A walking exoskeleton fits different hips by moving each hip drive sideways. This bar carries one drive and slides in the pelvis. Distances are from the middle of the trunk, heights from the bar's middle line.

- Pelvis: a channel open to the front, 18 mm deep and 50.1 mm high, reaching to 116 mm. Its back wall has a slot 9 mm wide from 14 to 99.5 mm, for M8 clamp screws that also stop the travel at both ends.
- Hip drive: its flat seat moves between 202 and 249.5 mm. It brings two 8 mm dowels at ±18.5 mm, which stand out 10 mm from the seat, and two M6 screws at ±7 mm, which stand out 13 mm.
- The other hip's bar shares the channel, so neither may cross the middle.
- The drive twists the bar about its length with up to 222 N m.
- The machine's mass is already at its limit.

Needed: 200 a year, one design for both sides.

Twisting rules this bar, so its section should stay closed. It fills the channel at 18 × 50 mm and is 198 mm long: at the narrowest setting it ends 4 mm from the trunk's middle, at the widest 64 mm of it is still in the channel.

Solid, it would see 222,000 / (0.264 × 50 × 18²) = 52 MPa of shear and weigh about 500 g. I take out 130 g with two 14.5 mm bores, drilled 140 mm deep from the inner end. An open pocket would save weight too, but an open section is far weaker in twist. The bores leave 1.75 mm at the faces, and the shear there is about 222,000 / (2 × 47.75 × 16.25 × 1.75) = 82 MPa. The peak lies at the edges of the M8 threads: a cross hole in a twisted bar sees a pull of about four times the shear around it, 4 × 52 = 208 MPa, and somewhat more with the bores. That is still to be tested, and I choose 7075 for it.

The last 50 mm or so before the drive stays solid for dowels and M6 threads. The two M8 threads go right through on the middle line, 154 and 184 mm from the drive's seat, between the bores. That makes the bar fit either side when turned over.

CAD program (CadQuery, mm):

```python
"""Width slide."""

import math
import cadquery as cq

BOTH = (1, -1)
HIP_X = 224  # middle of the trunk to the middle of a hip drive
PITCH = {3: 0.5, 4: 0.7, 5: 0.8, 6: 1, 8: 1.25, 22: 1.5}  # M22 is fine
DRILL_POINT = 0.3  # height of a 118 degree point, in diameters
LEAD_IN = 0.4
DOWEL_PLAY = 0.03
GAP, CHEEK = 30, 3  # of the hip drive's housing: between its side walls, and their thickness
HALF = GAP / 2 + CHEEK
PIN_D = 8
SLIDE_T = 18
SLIDE_H = 50
SLIDE_IN = 8
SLIDE_SCREWS, SLIDE_BOLTS, SLIDE_DOWELS = (22, 52), 7, 18.5
SLIDE_BORE_D, SLIDE_BORE_L, SLIDE_BORE_Z = 14.5, 140, 15.5  # two bores from the inner end lighten the slide


def bore(x, z, way, line):
    """A blind hole along x (way is 1 or -1) from its mouth. line has the depths and radii of its wall, down to the drill's point."""
    depth, r = line[-1]
    profile = [(-0.05, 0), (-0.05, line[0][1]), *line, (depth + DRILL_POINT * 2 * r, 0)]
    return (
        cq.Workplane("XY", origin=(x, 0, z))
        .polyline([(way * d, radius) for d, radius in profile])
        .close()
        .revolve(360, (0, 0), (1, 0))
    )


def tapped(size, depth):
    drill = size - PITCH[size]
    return [(0, size / 2), (depth, size / 2), (depth, drill / 2), (depth + 3 * PITCH[size], drill / 2)]


def reamed(size, depth):
    drill = math.ceil(10 * size - 2) / 10  # the stock drill that leaves the reamer 0.2 at most
    r = size / 2
    return [(0, r + LEAD_IN), (LEAD_IN, r), (depth, r), (depth, drill / 2), (depth + 0.8, drill / 2)]


def make_width_slide():
    """Along x from the trunk's middle, drawn 4 mm out from the narrowest setting; y and z count from its own middle line. The hip's torque twists it, so its section is closed."""
    end = HIP_X - HALF
    slide = (
        cq.Workplane("XY", origin=(SLIDE_IN, 0, 0))
        .box(end - SLIDE_IN, SLIDE_T, SLIDE_H, centered=(False, True, True))
        .edges("|Y")
        .fillet(1)
    )
    screws = cq.Workplane("XZ").pushPoints([(x, 0) for x in SLIDE_SCREWS]).circle(8 / 2).extrude(SLIDE_T, both=True)
    slide = slide.cut(screws)
    for a in BOTH:
        slide = (
            slide.cut(bore(end, a * SLIDE_BOLTS, -1, tapped(6, 15)))
            .cut(bore(SLIDE_IN, a * SLIDE_BORE_Z, 1, [(0, SLIDE_BORE_D / 2), (SLIDE_BORE_L, SLIDE_BORE_D / 2)]))
            .cut(bore(end, a * SLIDE_DOWELS, -1, reamed(PIN_D + DOWEL_PLAY, 11)))
        )
    return slide


result = make_width_slide()
```
